This block distributes air at 6 bar in a pick and place unit.

Datum: the middle of the face that takes the valves; x points to the wall, z up. Six stations stand at 11 mm pitch along z. Each valve has its outlet at x −7.5, exhaust at −0.5, supply at 9, and M2 screws at x ±12.5.

From the bottom up, the stations are: a pressure switch, with an outlet port only, that reads the brake's line; the brake valve; two spares; two gripper valves. The 6 mm supply tube (G1/8 fitting) and the brake's 4 mm tube come from below. The gripper's two 4 mm tubes leave away from the wall. Small fittings and the silencer are M5.

The wall lies at x 16, with M4 threads at z ±22, 5 mm behind the valve face. A cover lies 47 mm above the datum. We build 150 a year.

All air ways can be straight drillings, so the block is 6061, milled to 32 x 24 x 90 mm and cross-drilled.

The galleries run lengthwise, 14 mm behind the valve face. Supply is an 8.8 mm bore, 75 mm deep from the lower end, which just passes the top station. Exhaust is a 5 mm bore right through, with an M6 thread for a plug at each end and an M5 silencer port in the back. Between the threads at the lower end at least 1.5 mm of metal remains.

The brake's outlet is drilled from below past the switch station, so the switch reads the brake's pressure with no extra tube. The gripper outlets open on the side away from the wall, the spare ones in the back.

Valve ports are 3 mm wide, so a tool can reach through them to deburr the crossings. The two M4 screws pass right across the block at z ±22, midway between stations, and miss every port.

The model, in CadQuery:

```python
"""Manifold. A supply gallery from below and an exhaust gallery right through. The brake's outlet, in the lower end, also feeds the pressure switch.

The origin is the middle of the back, not the brief's datum: the valve face lies at y 24. x and z run as in the brief."""

import cadquery as cq


def pair(middle, half):
    return middle - half, middle + half


def row(middle, pitch, count):
    return [middle + (k - (count - 1) / 2) * pitch for k in range(count)]


def grid(us, vs):
    return [(u, v) for u in us for v in vs]


PITCH = {2: 0.4, 3: 0.5, 4: 0.7, 5: 0.8, 6: 1, 8: 1.25}
CLEAR = {2: 2.4, 3: 3.4, 4: 4.5, 5: 5.5, 6: 6.6, 8: 9}
G18_D = 9.73
G18_CORE = 8.8
MANIFOLD_W = 32
MANIFOLD_L = 90
MANIFOLD_T = 24
STATIONS = row(0, 11, 6)
BRAKE_STATION = STATIONS[1]
SPARE_STATIONS = STATIONS[2:4]
GRIPPER_STATIONS = STATIONS[4:]
PORT_D, OUTLET_X, EXHAUST_X, SUPPLY_X, GALLERY_Y, SUPPLY_L = 3, -7.5, -0.5, 9, 10, 75
EXHAUST_D = 5
EXHAUST_THREAD = 8
SILENCER_Z = 11
VALVE_SCREW_X = pair(0, 12.5)
MANIFOLD_SCREWS = grid([19], pair(0, 22))


def drilled(face, points, d, depth):
    """Holes from a face, along its workplane's normal."""
    return face.pushPoints(points).circle(d / 2).extrude(depth)


def pointed(face, points, d, depth):
    """Blind holes that end in the drill's point."""
    drill = (
        cq.Workplane("XZ")
        .polyline([(0, 0), (d / 2, 0), (d / 2, depth), (0, depth + 0.3 * d)])
        .close()
        .revolve()
        .val()
    )
    return face.pushPoints(points).eachpoint(lambda loc: drill.moved(loc), True)


# All but the upper end's workplane look into the block.
lower_end = cq.Workplane("XY", origin=(0, 0, -MANIFOLD_L / 2))
upper_end = cq.Workplane("XY", origin=(0, 0, MANIFOLD_L / 2))
side = cq.Workplane("YZ", origin=(-MANIFOLD_W / 2, 0, 0))
back = cq.Workplane("ZX")  # points are (z, x)
valve_face = cq.Workplane("XZ", origin=(0, MANIFOLD_T, 0))

manifold = cq.Workplane("XY").box(MANIFOLD_W, MANIFOLD_T, MANIFOLD_L, centered=(True, False, True))

# Supply and exhaust galleries
supply, exhaust = [(SUPPLY_X, GALLERY_Y)], [(EXHAUST_X, GALLERY_Y)]
manifold = (
    manifold
    .cut(pointed(lower_end, supply, G18_CORE, SUPPLY_L))
    .cut(drilled(lower_end, supply, G18_D, 8))
    .cut(drilled(lower_end, exhaust, EXHAUST_D, MANIFOLD_L))
    .cut(drilled(lower_end, exhaust, 6, EXHAUST_THREAD))
    .cut(drilled(upper_end, exhaust, 6, -EXHAUST_THREAD))
)

# Outlets: brake, grippers and spares
for face, outlets, reach in (
    (lower_end, [(OUTLET_X, GALLERY_Y)], MANIFOLD_L / 2 + BRAKE_STATION),
    (side, grid([GALLERY_Y], GRIPPER_STATIONS), MANIFOLD_W / 2 + OUTLET_X),
    (back, grid(SPARE_STATIONS, [OUTLET_X]), GALLERY_Y),
):
    manifold = manifold.cut(pointed(face, outlets, 5 - PITCH[5], reach + PORT_D / 2 + 0.5))
    manifold = manifold.cut(drilled(face, outlets, 5, 5.5))

# Silencer
silencer = [(SILENCER_Z, EXHAUST_X)]
manifold = manifold.cut(drilled(back, silencer, 5, 5.5))
manifold = manifold.cut(pointed(back, silencer, 5 - PITCH[5], GALLERY_Y))

# Valve ports and screws; the core hole goes two pitches deeper than the thread
ports = grid([OUTLET_X], STATIONS) + grid((EXHAUST_X, SUPPLY_X), STATIONS[1:])
valve_screws = grid(VALVE_SCREW_X, STATIONS)
manifold = (
    manifold
    .cut(drilled(valve_face, ports, PORT_D, MANIFOLD_T - GALLERY_Y))
    .cut(drilled(valve_face, valve_screws, 2, 5))
    .cut(drilled(valve_face, valve_screws, 2 - PITCH[2], 5 + 2 * PITCH[2]))
    .cut(drilled(side, MANIFOLD_SCREWS, CLEAR[4], MANIFOLD_W))
)

result = manifold
```
